A hinged lid covers the electronics at the rear of an outdoor robot. Rain must not get in when it is latched.

The lid closes on a flat steel sill, 32 mm wide, that runs round inside the opening. The opening is symmetric. Its half outline, as distance from the centreline and forward from the rear edge, is (431, 0), (508, 77), (508, 321), (270, 321) and (251, 300) mm.

What the seal has to respect:
- gap between sill and shut lid: 3 mm;
- hinge nuts under the lid reach 17 mm in from the front edge, and are 2 mm high;
- stiffening tubes under the lid start 36 mm in from the front and rear edges;
- hand-operated latches, so low closing force;
- 0 to 40 °C, rain and splashed mud;
- 60 a year, replaceable by the user.

Ten corners and a shallow recess in front make a moulded profile awkward: it would need mitres, and each joint is a possible leak. At 60 a year a mould isn't worth it either. I cut the whole ring in one piece from closed-cell foam sheet by laser, so it has no joints.

The foam is 4.5 mm thick and is squeezed to the 3 mm gap, by a third. That takes up small waves in lid and sill, while soft foam keeps the latch force low.

The ring is 10 mm wide and lies on the inner edge of the sill, from 22 to 32 mm in. There it passes 5 mm inside the hinge nuts, which would otherwise dent it, and stays 4 mm short of the stiffening tubes. Corners have 8 mm radii.

It is glued to the sill, and a worn one can be peeled off and replaced.

CAD program (OpenSCAD, mm):

```openscad
// Rear seal. x = 0 is the centreline and z = 0 the sill's top. y points to the rear, and the opening's rear edge lies at y = 806.

$fn = 96;

SKIN = 1.9;
HALF_WIDTH = 510;
TAIL_Y = 808;
CORNER = 78;
DECK_Z = 595;
STEP_Z = 688;
SEAL = 4.5;
SEAL_GAP = 3;
SILL_WIDTH = 32;
SEAL_WIDTH = 10;
CHEEK_Y = 396;
CHEEK_X = 322;
CHEEK_SLOPE = 45;
RECESS_FOOT = [236, 488];
RECESS_TOP = [250, 504];

// The outline whose +x half is given, counterclockwise.
function symmetric(half) =
    concat(half, [for (i = [len(half) - 1 : -1 : 0]) [-half[i].x, half[i].y]]);

// A counterclockwise outline with each edge moved inward; by has one distance for each edge.
function inset(points, by) =
    let (
        n = len(points),
        edges = [for (i = [0 : n - 1]) points[(i + 1) % n] - points[i]],
        ways = [for (e = edges) e / norm(e)],
        starts = [for (i = [0 : n - 1]) points[i] + by[i] * [-ways[i].y, ways[i].x]]
    )
    [for (i = [0 : n - 1])
        let (
            h = (i + n - 1) % n,
            p = starts[h], u = ways[h],
            q = starts[i], v = ways[i]
        )
        p + u * (cross(q - p, v) / cross(u, v))];

// how far inward a sheet's edge ends, for a sheet through three points
function reach_of(a, b, c) =
    let (normal = cross(b - a, c - a))
    SKIN * norm([normal.x, normal.y]) / norm(normal);

// Rounds all corners, outer and inner.
module rounded(radius) {
    offset(r = -radius) offset(r = 2 * radius) offset(delta = -radius) children();
}

FACET_X = HALF_WIDTH - CORNER;
SILL_Z = STEP_Z - SKIN - SEAL_GAP;
SIDE = SKIN;
CHEEK = SKIN * sin(CHEEK_SLOPE);
foot = [RECESS_FOOT.x, RECESS_FOOT.y, DECK_Z];
top = [RECESS_TOP.x, RECESS_TOP.y, SILL_Z];
RECESS = reach_of(foot, [0, RECESS_FOOT.y, DECK_Z], top);
RECESS_FACET = reach_of([CHEEK_X, CHEEK_Y, DECK_Z], foot, top);
CHEEK_TOP_Y = CHEEK_Y + (SILL_Z - DECK_Z) / tan(CHEEK_SLOPE);
CHEEK_TOP_X = RECESS_TOP.x + (RECESS_TOP.y - CHEEK_TOP_Y) * (CHEEK_X - RECESS_FOOT.x) / (RECESS_FOOT.y - CHEEK_Y);
REAR_OPENING = inset(
    symmetric([
        RECESS_TOP,
        [CHEEK_TOP_X, CHEEK_TOP_Y],
        [HALF_WIDTH, CHEEK_TOP_Y],
        [HALF_WIDTH, TAIL_Y - CORNER],
        [FACET_X, TAIL_Y]
    ]),
    [RECESS_FACET, CHEEK, SIDE, SIDE, SIDE, SIDE, SIDE, CHEEK, RECESS_FACET, RECESS]
);
radius = 8;

linear_extrude(height = SEAL)
    difference() {
        rounded(radius) offset(delta = -(SILL_WIDTH - SEAL_WIDTH)) polygon(REAR_OPENING);
        rounded(radius) offset(delta = -SILL_WIDTH) polygon(REAR_OPENING);
    }
```
